This plate carries the bowl of a vibratory feeder. It stands on four stacks of leaf springs, and a magnet below pulls it down.

Datum: centre of the underside, z up.
- Springs: four places at 90°. At the first, an M8 screw enters at (85, 9.8, 14.3), pointing along +y and 16° down, with 17.6 mm left for thread. It clamps 18 mm discs and 18 mm wide leaves, which stand square to it.
- Armature: foot 78 x 60, its top face at z = 12, adjustable up and down from above. M6 threads at (±20, ±22.5); free foot surface at (±32, ±22.5).
- Bowl: 196 mm foot with a 40 mm socket 4 deep, held by a central M10 screw; a 6 mm pin at radius 88, 22.5°, points it.
- Earth screw M4 at (46, 0), from below.
- Load: 550 N pull, 108 times a second; tooled bowl and chips, 4 kg.
- Keep it light. The shop has no indexing table.
- 300 a year.

Weight on the swinging side costs stroke, so the plate is 6061 aluminium, turned to 198 mm and then milled.

A recess 116 across and 13.5 deep takes the armature foot, whose corners reach 98 mm across, and leaves 1.5 mm above it for adjustment. The 20 mm of solid plate above holds the M10 thread and four M6 jack threads that push the armature down. Beside them, counterbored holes take the screws that pull it up, with their heads sunk below the bowl's seat.

Each spring place is a notch with a seat leaning 16° and a flat 75 mm from the centre, 1 mm clear of the leaves. The notches run out at one side, so a cutter enters freely. All four are alike, and each can be squared from the last without an indexing table. The M8 screws engage 2.2 diameters, which suits aluminium.

A 39.9 mm spigot, 3 high, centres the bowl, and a pressed pin points it.

CAD program (OpenSCAD, mm):

```openscad
// Top plate.

$fn = 96;

CLEAR = [[3, 3.4], [4, 4.5], [5, 5.5], [6, 6.6], [8, 8.5], [10, 11]];
PITCH = [[3, 0.5], [4, 0.7], [5, 0.8], [6, 1], [8, 1.25], [10, 1.5], [16, 1.5]];
TAP_DRILL = [[3, 2.5], [4, 3.3], [5, 4.2], [6, 5], [8, 6.8], [10, 8.5], [16, 14.5]];
QUARTERS = [0, 90, 180, 270];
eps = 0.01;

function polar(r, angle) = [r * cos(angle), r * sin(angle)];

function corners(x, y) = [[x, y], [-x, y], [-x, -y], [x, -y]];

SINK_D = 11;  // counterbore of the M6 cap screws
SINK_H = 6.5;
DRIVE_D = 198;
FLAT_R = 75;
POCKET_TURN = 22.5;
STRAP_AT = [46, 0];
EARTH_THREAD = 7;
TOP_Z = 94.5;
TOP_H = 33.5;
TOP_EDGE = 0.5;
RECESS_D = 116;  // room for the armature
RECESS_H = 13.5;
SPIGOT_D = 40;
SPIGOT_H = 3;
SPIGOT_PLAY = 0.1;
BORE_D = 10;
PIN_D = 6;
PIN_R = 88;
PIN_FIT = 0.02;
PIN_HOLE = 10;
LEAN = 16;
STACK_AT = [85, 1.5, 80];
LEAF_SPAN = 60;
SEAT_THREAD = 20;
MAGNET_HOLES = corners(20, 22.5);
JACKS = corners(32, 22.5);
JACK_D = 6;
TOP_PIN = polar(PIN_R, POCKET_TURN);
RUN_OUT = 2.5;  // pitches of drilled hole under a blind thread

// Places its children on the four leaning seats of a piece that stands at height z.
module seats(z) {
    for (a = QUARTERS)
        rotate([0, 0, a])
            translate(STACK_AT - [0, 0, z])
                rotate([0, LEAN - 90, 90])
                    children();
}

// Blind tapped hole, as a body to take away.
module tapped(d, depth) {
    core = lookup(d, TAP_DRILL) / 2;
    full = depth + RUN_OUT * lookup(d, PITCH);
    rotate_extrude()
        polygon([
            [0, eps],
            [0, -full - core * tan(31)],
            [core, -full],
            [core, -depth],
            [d / 2, -depth],
            [d / 2, eps],
        ]);
}

// The four spring notches of a piece that stands at height z.
module notches(z) {
    seats(z)
        translate([-DRIVE_D / 2, STACK_AT.x - FLAT_R - 30, 0])
            cube([DRIVE_D, 30, 100]);
}

// Turned body with its spigot, recess and bore.
module body() {
    drive_r = DRIVE_D / 2;
    spigot_r = (SPIGOT_D - SPIGOT_PLAY) / 2;
    top = TOP_H + SPIGOT_H;
    rotate_extrude($fn = 360)
        polygon([
            [BORE_D / 2, RECESS_H],
            [RECESS_D / 2, RECESS_H],
            [RECESS_D / 2, 0],
            [drive_r - TOP_EDGE, 0],
            [drive_r, TOP_EDGE],
            [drive_r, TOP_H - TOP_EDGE],
            [drive_r - TOP_EDGE, TOP_H],
            [spigot_r, TOP_H],
            [spigot_r, top - TOP_EDGE],
            [spigot_r - TOP_EDGE, top],
            [BORE_D / 2, top],
        ]);
}

module plate() {
    difference() {
        body();

        for (p = MAGNET_HOLES)
            translate(p) {
                cylinder(d = lookup(6, CLEAR), h = TOP_H + eps);
                translate([0, 0, TOP_H - SINK_H])
                    cylinder(d = SINK_D, h = SINK_H + eps);
            }
        for (p = JACKS)
            translate(p)
                cylinder(d = JACK_D, h = TOP_H + eps);
        translate([TOP_PIN.x, TOP_PIN.y, TOP_H - PIN_HOLE])
            cylinder(d = PIN_D - PIN_FIT, h = PIN_HOLE + eps);

        notches(TOP_Z);

        seats(TOP_Z)
            translate([LEAF_SPAN / 2, 0, 0])
                tapped(8, SEAT_THREAD);
        translate([STRAP_AT.x, STRAP_AT.y, RECESS_H])
            rotate([180, 0, 0])
                tapped(4, EARTH_THREAD);
    }
}

plate();
```
